As one of a toy figure's two electrical terminals, this leg must conduct from a brick stud under its foot to a spring contact on its thigh, in every pose from 106 degrees forward to 40 back. Measured from the figure's middle plane and the hip axis, 11.6 mm above the ground: the studs, 4.8 across and 1.7 high, are 4.0 out, one under the foot and, for sitting, two behind the leg at 4 and 12 above the ground; the hip's web is 1.5 thick and reaches 4.2; its plate has its underside 2.5 above the axis, its front edge 3.95 ahead and a scoop of 3.75 radius over the thigh; its stop, 70 degrees behind the top, comes in to 3.05; its split pin, 3.1 across with a 3.32 collar, has barbs beyond 4.9 out that reach 1.9; and the contact spans 1.4 to 3.2 out, 3.05 above the axis when free. The opposite leg is live and must not touch; 20 N presses down on the figure's helmet; 30,000 a year.

It has to conduct and yet grip a stud by springing. Moulded ABS with a tin-finished plating of 0.015 mm does both.

The thigh is a cylinder of 3.6 mm radius about the axis, so the contact is lifted 0.55 mm at any angle. A ramp on its inner rim raises the contact as the leg is pushed on, and its far end forms the face for the backward stop. The pin runs in a 3.2 mm bore, and its barbs open into a window behind.

Foot and shin are hollow with 1.05 mm side walls, slit 0.8 mm wide down the back. A stud spreads them by 0.1 mm between a land in the toe and two in the heel. The lower rear socket grips the same way; the upper one lies in the stiff thigh, so it only locates. The inner side stands 0.375 mm from the middle plane.

The part in CadQuery (millimetres):

```python
"""Left leg."""

from math import cos, radians, sqrt, tan
import cadquery as cq

PITCH = 8.0
STUD_D = 4.8
PLAY = 0.1
LEAD_IN = 0.3
DRAFT = 1.0
HIP_Z = 11.6
HIP_RANGE = [-106, 40]  # from the shin on the hip plate's front edge to the calf on the stop under the plate
WEB_W, WEB_R = 1.5, 3.9
WEB_HEEL = 1.6  # a flat level with the backs of the legs, on which the seated figure leans
PIN_BORE = 3.2
BARB_X = 4.9
STOP_ANGLE = 70  # of the face that stops the legs' backward swing, from the top toward the rear
THIGH_R, THIGH_END = 3.6, 7.5
THIGH_X = (WEB_W + PLAY) / 2
THIGH_EDGE, RAMP_L, RAMP_H = 0.15, 1.3, 0.7
FOOT_GAP, FOOT_X, FOOT_L = 0.75, 7.6, 7.8
LEG_TAPER = 4
SHIN_Y, SHIN_R, CALF_R = -1.3, 1.3, 2.0
TOE_H, TOE_R = 4.3, 2.5
LEG_WALL, HOLLOW_H, HOLLOW_TOE_R = 1.05, 8.4, 2.2
SLIT_W = 0.8  # the seam down the back of the leg is open, so that its walls spring
SOCKET_D, SOLE_SOCKET_H, REAR_SOCKET_H = STUD_D + PLAY, 2.8, 1.75  # clear of the stud
CLUTCH = 0.1  # by which a stud of 4.8 spreads a socket's lands
TOE_LAND_W, HEEL_LAND_W, HEEL_LAND_ANGLE = 0.9, 2.6, 18
WINDOW_W, WINDOW_R, WINDOW_CHAMFER = 1.0, 2.0, 0.5  # room for the pin's barbs


def leg_front_view(y, height):
    """A leg seen from the front, at that depth and up to that height: upright inside, leaning outside."""
    top = height - HIP_Z
    return (
        cq.Workplane("XZ", origin=(0, y, 0))
        .polyline([(FOOT_GAP / 2, -HIP_Z), (FOOT_X, -HIP_Z), (FOOT_X - height * tan(radians(LEG_TAPER)), top), (FOOT_GAP / 2, top)])
        .close()
    )


def web_room():
    """The recess in which the hip's web and its heel turn, run out at the back."""
    reach = sqrt(WEB_R**2 + WEB_HEEL**2) + PLAY
    run_out = cq.Workplane("YZ").center(FOOT_L / 2, 0).rect(FOOT_L, reach).extrude(THIGH_X)
    return cq.Workplane("YZ").circle(reach).extrude(THIGH_X).union(run_out)


def socket_lead_in():
    """The cone that leads a stud into its socket."""
    return cq.Solid.makeCone(SOCKET_D / 2 + PLAY, SOCKET_D / 2 + PLAY - LEAD_IN, 2 * LEAD_IN)


def rear_socket(depth, clutch):
    """The room for a stud, along Z: clear all round, or with a flat land at each side behind the lead-in."""
    socket = cq.Workplane("XY").circle(SOCKET_D / 2).extrude(depth)
    if clutch:
        socket = socket.intersect(cq.Workplane("XY").rect(STUD_D - CLUTCH, 2 * SOCKET_D).extrude(depth))
    return socket.union(socket_lead_in())


def leg_hollow():
    """The hollow of foot and shin, about the sole's stud. The heel's two flaps press the stud against a land in the toe."""
    plans = []
    for z in (0, HOLLOW_H):
        draft = z * tan(radians(DRAFT / 2))
        inner, outer = FOOT_GAP / 2 + LEG_WALL + draft, FOOT_X - LEG_WALL - z * tan(radians(LEG_TAPER))
        front, back = draft - SOCKET_D / 2 - PLAY, FOOT_L / 2 - LEG_WALL - draft
        plan = (
            cq.Sketch()
            .rect(outer - inner, back - front)
            .vertices("<Y")
            .fillet(HOLLOW_TOE_R)
            .reset()
            .vertices(">Y")
            .fillet(CALF_R - LEG_WALL)
            .reset()
        )
        plans.append(plan.moved(cq.Location(((inner + outer - PITCH) / 2, (front + back) / 2, z))))
    hollow = cq.Workplane("XY").placeSketch(*plans).loft()

    shin = SHIN_Y + LEG_WALL
    roof = [(-FOOT_L, SOLE_SOCKET_H), (shin - LEG_WALL, SOLE_SOCKET_H), (shin, SOLE_SOCKET_H + LEG_WALL)]
    hollow = hollow.cut(
        cq.Workplane("YZ")
        .polyline([*roof, (shin + draft, HOLLOW_H), (-FOOT_L, HOLLOW_H)])
        .close()
        .extrude(PITCH, both=True)
    )

    toe_land = cq.Workplane("XY").center(0, -(STUD_D + LEG_WALL) / 2).rect(TOE_LAND_W, LEG_WALL).extrude(HOLLOW_H)
    crest = STUD_D / 2 / cos(radians(HEEL_LAND_ANGLE)) - CLUTCH
    half = [(HEEL_LAND_W / 2, crest - HEEL_LAND_W / 2 * tan(radians(HEEL_LAND_ANGLE))), (HEEL_LAND_W / 2 + LEAD_IN, FOOT_L / 2)]
    heel_land = (
        cq.Workplane("XY")
        .polyline([(0, crest), *half, *[(-x, y) for x, y in reversed(half)]])
        .close()
        .extrude(HOLLOW_H)
    )
    hollow = hollow.cut(toe_land).cut(heel_land).union(socket_lead_in())
    return hollow.translate((PITCH / 2, 0, -HIP_Z))


def barb_window():
    """The room in which the barbs turn: round in front of the pin, and open to the rear."""
    start, end = BARB_X - PLAY, BARB_X - PLAY + WINDOW_W
    upper = [(start, WINDOW_R), (end - WINDOW_CHAMFER, WINDOW_R), (end, WINDOW_R - WINDOW_CHAMFER)]
    lower = [(x, -z) for x, z in reversed(upper)]
    window = (
        cq.Workplane("XZ")
        .polyline([(start, 0), *upper, (end, 0)])
        .close()
        .revolve(180, (0, 0, 0), (1, 0, 0))
    )
    return window.union(cq.Workplane("XZ").polyline(upper + lower).close().extrude(-FOOT_L))


def make_left_leg():
    back = FOOT_L / 2
    lower, upper = (cq.Location((PITCH / 2, back, z - HIP_Z), (90, 0, 0)) for z in (PITCH / 2, 3 * PITCH / 2))

    toe = leg_front_view(-back, TOE_H).extrude(-back - TOE_R / 2).edges("not(<Z or >Y)").fillet(TOE_R)

    thigh = (
        cq.Workplane("XY")
        .moveTo(THIGH_X, 0)
        .lineTo(THIGH_END, 0)
        .threePointArc((THIGH_END - THIGH_R + THIGH_R * sqrt(0.5), THIGH_R * sqrt(0.5)), (THIGH_END - THIGH_R, THIGH_R))
        .lineTo(THIGH_X + THIGH_EDGE, THIGH_R)
        .lineTo(THIGH_X, THIGH_R - THIGH_EDGE)
        .close()
        .revolve(360, (0, 0, 0), (1, 0, 0))
    )

    leg = (
        leg_front_view(back, HIP_Z)
        .extrude(back - SHIN_Y)
        .faces("<Y")
        .edges(">X")
        .fillet(SHIN_R)
        .faces(">Y")
        .edges(">X")
        .fillet(CALF_R)
        .union(toe)
        .cut(web_room())
        .union(thigh)
    )

    # A ramp under the hip plate lifts the contact as the leg goes on. It runs round to the calf, where its end meets the hip's stop
    ahead = -HIP_RANGE[0] - 90
    ramp = [(THIGH_X, THIGH_R - RAMP_H), (THIGH_X + 2 * RAMP_L, THIGH_R + RAMP_H), (THIGH_X, THIGH_R + RAMP_H)]
    leg = leg.cut(cq.Workplane("XZ").transformed(rotate=(ahead, 0, 0)).polyline(ramp).close().extrude(THIGH_R))
    leg = leg.cut(
        cq.Workplane("XZ")
        .transformed(rotate=(ahead, 0, 0))
        .polyline(ramp)
        .close()
        .revolve(ahead + STOP_ANGLE + HIP_RANGE[1], (0, 0, 0), (-1, 0, 0))
    )

    # Sockets for 4.8 brick studs. The sole's and the lower rear one clutch; the upper one, in the stiff thigh, locates
    leg = leg.cut(leg_hollow())
    leg = leg.cut(rear_socket(REAR_SOCKET_H + 2 * PLAY, True).val().moved(lower))
    leg = leg.cut(rear_socket(REAR_SOCKET_H, False).val().moved(upper))

    # Slit from the sole to the upper socket, the hollow leg is a spring clip that the stud spreads
    leg = leg.cut(
        cq.Workplane("XZ", origin=(PITCH / 2, back, -HIP_Z))
        .rect(SLIT_W, 3 * PITCH / 2, centered=(True, False))
        .extrude(REAR_SOCKET_H)
    )
    leg = leg.cut(barb_window())
    return leg.copyWorkplane(cq.Workplane("ZY", origin=(THIGH_X, 0, 0))).cskHole(
        PIN_BORE, PIN_BORE + 2 * LEAD_IN, 60, depth=BARB_X - THIGH_X
    )


result = make_left_leg()
```
